- The rear leg of a robot's track frame: it joins the hub barrel, which turns on the drive axle, to the bottom beam.
- Datum: the hub's centre. The leg seats in a 50.4 mm socket whose floor is 43 mm from the centre. The socket points rearward and 36° down, square to the axle.
- The other end meets a flat foot plate centred 675 mm behind, 213 mm below and 86 mm inboard of the datum. The plate is square to a line that falls 6° and turns inboard 11° toward the rear.
- Worst load: 19 kN of thrust between hub and foot, at the drive's peak.
- Wet, muddy, hit by stones.
- 50 a year, for both sides of the machine.

The two ends point 31° apart, so the leg needs one bend. A single tube on a mandrel bender does it without a welded knee at the place of highest stress. Its straight ends are 176 and 408 mm long, and the bend's radius is 200 mm, four times the tube's diameter.

The socket sets the outside at 50 mm; the wall is mine to choose. The bend lies about 85 mm off the straight line between hub and foot, so the thrust bends the tube there with 19 kN x 0.085 m = 1.6 kN m. With a 4 mm wall that makes about 295 MPa including compression, against 355 for S355. A 3 mm wall would reach about 370 MPa and yield.

The bend lies in one plane, so the same tube turned over serves the other side.

CAD program (CadQuery, mm):

```python
"""Frame tube."""

import math
import cadquery as cq

AXLE_Y, AXLE_Z = 140, 424
TUBE_D = 50
TUBE_WALL = 4
TUBE_BEND = 200
TUBE_X = 706
REAR_LEG, REAR_LEG_FALL, TUBE_FOOT = 275, 36, (620, -535, 211)
HUB_SOCKET = 43


def polar(r, angle):
    return r * math.cos(math.radians(angle)), r * math.sin(math.radians(angle))


HUB_CENTRE = cq.Vector(TUBE_X, AXLE_Y, AXLE_Z)
REAR_WAY = cq.Vector(0, *polar(1, 180 + REAR_LEG_FALL))
REAR_KNEE = HUB_CENTRE + REAR_WAY * REAR_LEG
FOOT_WAY = (cq.Vector(TUBE_FOOT) - REAR_KNEE).normalized()
TUBE_ANGLE = math.degrees(REAR_WAY.getAngle(FOOT_WAY))
TUBE_RUNS = [run - TUBE_BEND * math.tan(math.radians(TUBE_ANGLE / 2)) for run in (REAR_LEG - HUB_SOCKET, (cq.Vector(TUBE_FOOT) - REAR_KNEE).Length)]


def make_frame_tube():
    """Starts along x from the hub's socket and bends toward y."""
    across, along = polar(TUBE_BEND, TUBE_ANGLE)
    path = (
        cq.Workplane("XY")
        .lineTo(TUBE_RUNS[0], 0)
        .tangentArcPoint((along, TUBE_BEND - across))
        .polarLine(TUBE_RUNS[1], TUBE_ANGLE)
        .wire()
    )
    return (
        cq.Workplane("YZ")
        .circle(TUBE_D / 2)
        .circle(TUBE_D / 2 - TUBE_WALL)
        .sweep(path)
    )


result = make_frame_tube()
```
